Design the lever that opens a helium valve in a cryogenic cold head. There are two per machine, so 600 a year.

Take the pivot's axis as datum, with the lever level. A ball bearing on an eccentric, 37 mm in diameter and 4 mm wide, touches the lever from below, 28 mm along and 4 mm under the axis, and moves 1.5 mm up and 1.5 mm down from there. A 4 mm valve stem ends 40 mm along and 4.9 mm above the axis. It needs up to 170 N to open.

The pivot is a 10 mm journal held between two faces 10 mm apart. A dry bush, 10 × 12 × 8 mm, goes into your part. Bearing and stem share one plane, 3 mm to one side of the journal's middle. The second lever's arm runs opposite in a parallel plane 6 mm away, so the arms must pass each other.

It runs at 72 rpm for thousands of hours, in helium without oil.

Two dry contacts decide the material: 31CrMoV9, nitrided, with the upper and lower working faces ground. The blank is milled from flat bar and the eye reamed.

The arm is 8 mm high, which puts its faces 4 mm below and above the pivot's axis. That touches the bearing and leaves the stem its 0.9 mm of lash. It is 4 mm thick, as wide as the bearing, and leaves about 2 mm between the two arms.

Bending is greatest over the bearing: 170 N × 12 mm / (4 × 8² / 6 = 42.7 mm³) = 48 MPa, which is low for this steel. The arm ends 46 mm from the pivot, 6 mm beyond the stem's centre.

The eye is 17 mm across and blends into the arm with 7 mm radii. A 15 mm hub beside it brings the length to 9.8 mm, so the lever has 0.2 mm of end play and the 8 mm bush is supported over its whole length.

The part in build123d (millimetres):

```python
"""Rocker."""

from build123d import *

EDGE = 0.5
ROCKER_L = 42
ROCKER_H = 8
ROCKER_T = 4
ROCKER_EYE = 17
ROCKER_HUB = 15
ROCKER_BORE = 12
PIVOT_L = 10
HUB_PLAY = 0.2


def boss(d, z0, z1, at=((0, 0),), plane=Plane.XY, mode=Mode.ADD):
    with BuildSketch(plane.offset(z0)) as sketch:
        with Locations(*at):
            Circle(d / 2)
    extrude(sketch.sketch, z1 - z0, mode=mode)


def hole(d, z0, z1, at=((0, 0),), plane=Plane.XY):
    boss(d, z0, z1, at, plane, Mode.SUBTRACT)


def rims(part, *circles):
    """The round edges with these diameters and heights."""
    return [e for e in part.edges().filter_by(GeomType.CIRCLE)
            if any(abs(2 * e.radius - d) + abs(e.arc_center.Z - z) < 0.001 for d, z in circles)]


def rocker_outline(height=ROCKER_H):
    with BuildSketch() as sketch:
        with Locations((-ROCKER_L / 2, 0)):
            SlotCenterToCenter(ROCKER_L, height)
        Circle(ROCKER_EYE / 2)
        fillet(sketch.vertices().filter_by_position(Axis.X, -ROCKER_EYE / 2, 0), 7)
    return sketch.sketch


with BuildPart() as part:
    extrude(rocker_outline(), ROCKER_T)
    boss(ROCKER_HUB, ROCKER_T, PIVOT_L - HUB_PLAY)
    fillet(rims(part, (ROCKER_HUB, ROCKER_T)), EDGE)
    hole(ROCKER_BORE, 0, PIVOT_L)

result = part.part
```
